This holder carries one round side mirror and links two neighbours. Origin: the centre of its back face; "forward" is toward the glass.

On one side it hinges to the main head: axis 118.5 mm out, 4 mm forward. On the other it carries the outer mirror: axis 120 mm out, 5.65 mm forward, and that one folds face to face onto yours. Both neighbours have two 15 mm knuckles, centred 15.3 mm above and below the middle. Both pins are 75 mm coiled springs, 4.3 mm across when free. The head's bores are 4.0 mm, tight over 14 mm in all; the outer mirror's are 4.15 mm, tight over 28 mm.

The hinge friction must hold the mirrors: at least 0.26 N m at the head. The pair's weight pulls there with 1.0 N m. The glass is 193 mm across and 1.5 mm thick, on 1 mm foam tape. We need 20,000 a year.

Folding face to face about an axis 5.65 mm forward limits the thickness. The tray is 5.5 mm thick, so the closed pair keeps a 0.3 mm gap. A 2.5 mm floor, the tape and the glass add up to 5 mm, and the rim protects the glass by 0.5 mm. The disc is 200 mm across with a 2.5 mm rim.

Each side has a tab with three 15 mm knuckles, which fit round the neighbour's two with 0.3 mm between faces. They carry the weight along the hinge, so the pins need no heads. Ribs stiffen the hollows in the tabs.

At the head the bore is 4.0 mm and tight over 43 mm, against 14 mm in the head, so the pin stays here and rubs there. At the outer hinge it is 4.15 mm, and the knuckles have 11 mm windows in their backs.

It is injection moulded in ABS, with slides coring the bores undersize. Each hinge is then reamed together with its neighbour, since a mismatch of a few hundredths would lose the friction.

The model, in CadQuery:

```python
"""Right inner tray."""

import math

import cadquery as cq

DRAFT = 1
WALL = 2  # moulded walls
HEAD_R = 100
WING_T, EDGE_R, BLEND_R = 5.5, 0.8, 6
KNUCKLE_PITCH, KNUCKLE_L, KNUCKLE_R, NOTCH, WINDOW_L = 15.3, 15, 4, 4.3, 11
ROOT_X, RIGHT_REACH = 118.5, 120
WING_RIM = 2.5
WING_FLOOR = 2.5
TAB_RIB = 1.5
LEAF_GAP = 0.3  # between closed wings, so that they meet far from their hinge
PIN_D = 4
FREE_BORE = 4.4
TIP_BORE = 4.15  # wider than at a root, to spare the thin rings beside the windows
TRAY_GRIP = 14
HINGE_L = 4 * KNUCKLE_PITCH + KNUCKLE_L
THREE = (-2 * KNUCKLE_PITCH, 0, 2 * KNUCKLE_PITCH)
TIP_Z = WING_T + LEAF_GAP / 2  # from a tray's back to the hinge between the two wings of a pair


def knuckles(x, z, ys):
    """Round-topped posts about the hinge axis at x, z. Their square heels stop an outer wing just past straight."""
    return (
        cq.Workplane("XY")
        .pushPoints([(x, y) for y in ys])
        .rect(2 * KNUCKLE_R, KNUCKLE_L)
        .extrude(z + KNUCKLE_R - 0.1, taper=DRAFT)
        .faces(">Z")
        .edges("|Y")
        .fillet(KNUCKLE_R - 0.2)
    )


def tight(ys, grip):
    """How far from a hinge's middle the bore is tight, for that grip in the outermost of these knuckles."""
    return ys[-1] - KNUCKLE_L / 2 + grip


def bore_tool(x, z, y, d):
    """Pin hole from both ends of a hinge: tight at d as far as y, then clear of the pin."""
    half = [(d / 2, y), (FREE_BORE / 2, y + 0.5), (FREE_BORE / 2 + 0.4, y + HINGE_L / 2), (0, y + HINGE_L / 2)]
    return (
        cq.Workplane("XY", origin=(x, 0, z))
        .polyline(half + [(r, -h) for r, h in reversed(half)])
        .close()
        .revolve(360, (0, 0, 0), (0, 1, 0))
    )


def windows(reach):
    """Openings in the back of the outer hinge's three knuckles, through which the pin shows."""
    return (
        cq.Workplane("XY")
        .pushPoints([(reach - PIN_D / 2 - 0.6 + KNUCKLE_R, y) for y in THREE])
        .rect(2 * KNUCKLE_R, WINDOW_L)
        .extrude(TIP_Z, taper=2 * DRAFT)
    )


def blank(left, right):
    """The round disc and its two straight tabs, blended where they meet."""
    side = HINGE_L / 2
    blend_y = side + BLEND_R
    blend_x = math.sqrt((HEAD_R + BLEND_R) ** 2 - blend_y**2)
    k = HEAD_R / (HEAD_R + BLEND_R)
    half = (
        cq.Workplane("XY")
        .moveTo(left, -10)  # past the middle, so that the two halves overlap
        .lineTo(right, -10)
        .lineTo(right, side)
        .lineTo(blend_x, side)
        .tangentArcPoint((k * blend_x, k * blend_y), relative=False)
        .threePointArc((0, HEAD_R), (-k * blend_x, k * blend_y))
        .tangentArcPoint((-blend_x, side), relative=False)
        .lineTo(left, side)
        .close()
        .extrude(WING_T, taper=DRAFT)
    )
    return half.union(half.mirror("XZ"))


def make_tray(hinges):
    """A wing's tray, with a tab for each hinge (x, z, places of its knuckles, their bore)."""
    ends = [x - NOTCH if x > 0 else x + NOTCH for x, *_ in hinges]
    middle, length = (max(ends) + min(ends)) / 2, max(ends) - min(ends)
    tray = blank(min(x for x, *_ in hinges), max(x for x, *_ in hinges))

    # gaps between the knuckles of each tab
    gaps = (
        cq.Sketch()
        .push([(x, y) for x, *_ in hinges for y in (-KNUCKLE_PITCH, KNUCKLE_PITCH)])
        .rect(2 * NOTCH, 2 * KNUCKLE_PITCH - KNUCKLE_L)
        .reset()
        .vertices()
        .fillet(0.3)
    )
    tray = tray.cut(cq.Workplane("XY").placeSketch(gaps).extrude(WING_T, taper=-DRAFT))

    for x, z, ys, bore in hinges:
        tray = tray.union(knuckles(x, z, ys))
    tray = tray.faces("<Z").edges().fillet(EDGE_R)

    # well for the glass, and ribbed hollows in the tabs
    depth = WING_T - WING_FLOOR
    lean = depth * math.tan(math.radians(DRAFT))
    top = cq.Workplane("XY", origin=(middle, 0, WING_T))
    hollows = (
        top.rarray(1, KNUCKLE_PITCH / 2, 1, 8)
        .rect(length - 2 * WALL, KNUCKLE_PITCH / 2 - TAB_RIB)
        .extrude(-depth, taper=DRAFT)
    )
    rib_offset = (KNUCKLE_L - 2 * WALL + TAB_RIB) / 4
    tab_hollows = (
        cq.Workplane("XY", origin=(middle, 0, WING_T))
        .pushPoints([(0, y + dy) for y in THREE for dy in (-rib_offset, rib_offset)])
        .rect(length, (KNUCKLE_L - 2 * WALL - TAB_RIB) / 2)
        .extrude(-depth, taper=DRAFT)
    )
    floor = cq.Vector(0, 0, WING_FLOOR)
    rim = cq.Solid.makeCone(HEAD_R - 0.5 + lean, HEAD_R - 0.5, depth, floor)
    well = cq.Solid.makeCone(HEAD_R - WING_RIM - lean, HEAD_R - WING_RIM, depth, floor)
    tray = tray.cut(hollows.union(tab_hollows).cut(rim)).cut(well)

    for x, z, ys, bore in hinges:
        tray = tray.cut(bore_tool(x, z, tight(ys, TRAY_GRIP), bore))
    return tray


def inner_hinges(reach):
    return [(-ROOT_X, KNUCKLE_R, THREE, PIN_D), (reach, TIP_Z, THREE, TIP_BORE)]


reach = RIGHT_REACH

result = make_tray(inner_hinges(reach)).cut(windows(reach))
```
